In this drone motor the shell and propeller turn on a fixed axle. Heights are in mm above the motor's mounting face.

- The axle is pressed into the cast motor base: a 23.96 bore from z 3 to 17, its mouth widened to 25.2 at z 3, with a recess below it 29 wide.
- Beneath the mounting face the arm leaves a recess 28.5 wide and 2.5 deep.
- Two 6004 bearings (20 x 42 x 12), pressed onto a k5 seat, start at z 18, with 6 between them, so they end at z 48.
- A circlip for a 20 mm shaft, 1.2 thick, retains them.
- The turning propeller clamp begins at z 52, but a recess 42 wide in its underside leaves room over the axle up to z 54.
- The propeller pulls upward with up to 540 N at 2,530 rpm.
- Spray and fertiliser reach the motor.
- 40,000 a year are needed.

The pull tries to draw the axle up out of the base, so a press fit alone should not hold it. I give it a 28 mm head that bears from below at z 3. About 117 mm² of contact carries 540 N, which is under 5 MPa.

Above the head a 24 mm foot fills the base's bore and ends in a shoulder at z 18 for the lower bearing. Its edge is chamfered by 0.4 mm. The 20 mm seat follows, drawn at its nominal size and finished to k5, then a groove 19 mm across and 1.3 mm wide for the circlip. Shoulder and groove are cut on the same piece, so no cast face affects the room between them for the bearings. The bearings' height above the base does follow a cast face, the one at z 3 on which the head bears.

The top is at z 51.5, 2.5 mm below the turning clamp. A 12 mm bore runs right through and saves nearly 50 g. At the groove 170 mm² remains, loaded to 3 MPa.

Everything is round, so it is turned from bar. Stainless 303 cuts freely; passivation helps it against the spray.

The model, in CadQuery:

```python
"""Motor axle. The bearings' shoulder and the circlip's groove are both its own, so no cast face is in their stack."""

import cadquery as cq

AXLE_D = 20
AXLE_FOOT_D = 24
AXLE_HEAD_D = 28
AXLE_SEAT = 3
AXLE_TOP = 51.5
BEARING_W = 12
BEARING_Z = 18
SPACER_L = 6
CIRCLIP_GROOVE_D, CIRCLIP_T = 19, 1.2  # DIN 471

BEARINGS_TOP = BEARING_Z + 2 * BEARING_W + SPACER_L

r, foot, head, groove = AXLE_D / 2, AXLE_FOOT_D / 2, AXLE_HEAD_D / 2, CIRCLIP_GROOVE_D / 2
result = (
    cq.Workplane("XZ")
    .polyline([
        (6, -2), (head, -2), (head, AXLE_SEAT), (foot, AXLE_SEAT),
        (foot, BEARING_Z - 0.4), (foot - 0.4, BEARING_Z), (r, BEARING_Z),
        (r, BEARINGS_TOP), (groove, BEARINGS_TOP),
        (groove, BEARINGS_TOP + CIRCLIP_T + 0.1), (r, BEARINGS_TOP + CIRCLIP_T + 0.1),
        (r, AXLE_TOP - 0.5), (r - 0.5, AXLE_TOP), (6, AXLE_TOP),
    ])
    .close()
    .revolve(360, (0, 0), (0, 1))
)
```
